Where the windings of a three-phase motor leave the stator, the coil heads of two phases lie in rings one inside the other, and this piece insulates them from each other. The inner ring ends at 50.4 mm radius and the outer one begins at 50.9 mm. Heads take their place 10 mm from the stack's end; the inner ones reach 25.1 mm from it and carry 2.8 mm sleeved wires on top, while the outer ones reach 17.9 mm. The phases run from a 560 V link, the copper may reach 130 °C, and everything is soaked in resin afterwards. With one at each end of the stator, 6,000 are needed a year.

The gap is a thin cylinder, so a strip of polyester film, die-cut and rolled into a collar, fills it without a moulding tool. The film is 0.5 mm thick, the whole distance between the two rings of heads, and its mean circle is 318 mm round. Ends that only butt would leave a slit between the phases, so the strip is cut 328 mm long and its ends lap by 10 mm. The lap is 1 mm thick, 0.5 mm more than the gap. The outer heads are in place first and the rolled film springs open against them, so the lap's inner end stands 0.5 mm into the inner heads, which are 6.2 mm thick: their wires, still loose before the resin, have to be pressed aside there.

The strip is 20.5 mm wide. It starts 10 mm from the stack, where the wires have fanned out to their own ring; nearer the stack they would cross its edge. It ends at 30.5 mm. The inner heads with their sleeved wires reach 27.9 mm, so the collar still stands 2.6 mm above them and a wire can't slip across to the other phase.

The model, in OpenSCAD:

```openscad
// Phase separator. The collar between the inner ring of heads (layer 1) and the outer one (layer 0). z = 0 is 10 mm from the stack's end, and z points away from the stack. Its strip's ends lap, one inside the other

$fn = 360;

HEAD_R = 37.5;
HEAD_T = 6.2;
SEPARATOR_T = 0.5;  // the film's thickness
SEPARATOR_H = 20.5;  // the strip's width
LAP_ANGLE = 11.4;  // degrees: the ends lap by 10 mm
STEP_ANGLE = 8;  // degrees: before the lap the strip steps inward
LAP_PLAY = 0.02;  // only keeps the two ends apart in the model

// The middle of that layer of coil heads: 0 is U, 1 is W, 2 is V.
function head_r(layer) = HEAD_R + HEAD_T / 2 + (2 - layer) * (HEAD_T + SEPARATOR_T);

// Points along an arc about the origin, from angle a to angle b.
function arc(r, a, b) =
    let (n = ceil(abs(b - a) * $fn / 360))
    [for (i = [0 : n]) let (t = a + (b - a) * i / n) [r * cos(t), r * sin(t)]];

layer = 1;

ring_r = head_r(layer) + HEAD_T / 2;  // the collar's inside
lap_r = ring_r - LAP_PLAY - SEPARATOR_T;  // the inside of the end that lies within

module collar() {
    linear_extrude(height = SEPARATOR_H)
        polygon(concat(
            arc(ring_r + SEPARATOR_T, 0, 360 - STEP_ANGLE),
            arc(lap_r + SEPARATOR_T, 0, LAP_ANGLE),
            arc(lap_r, LAP_ANGLE, 0),
            arc(ring_r, 360 - STEP_ANGLE, 0)
        ));
}

collar();
```
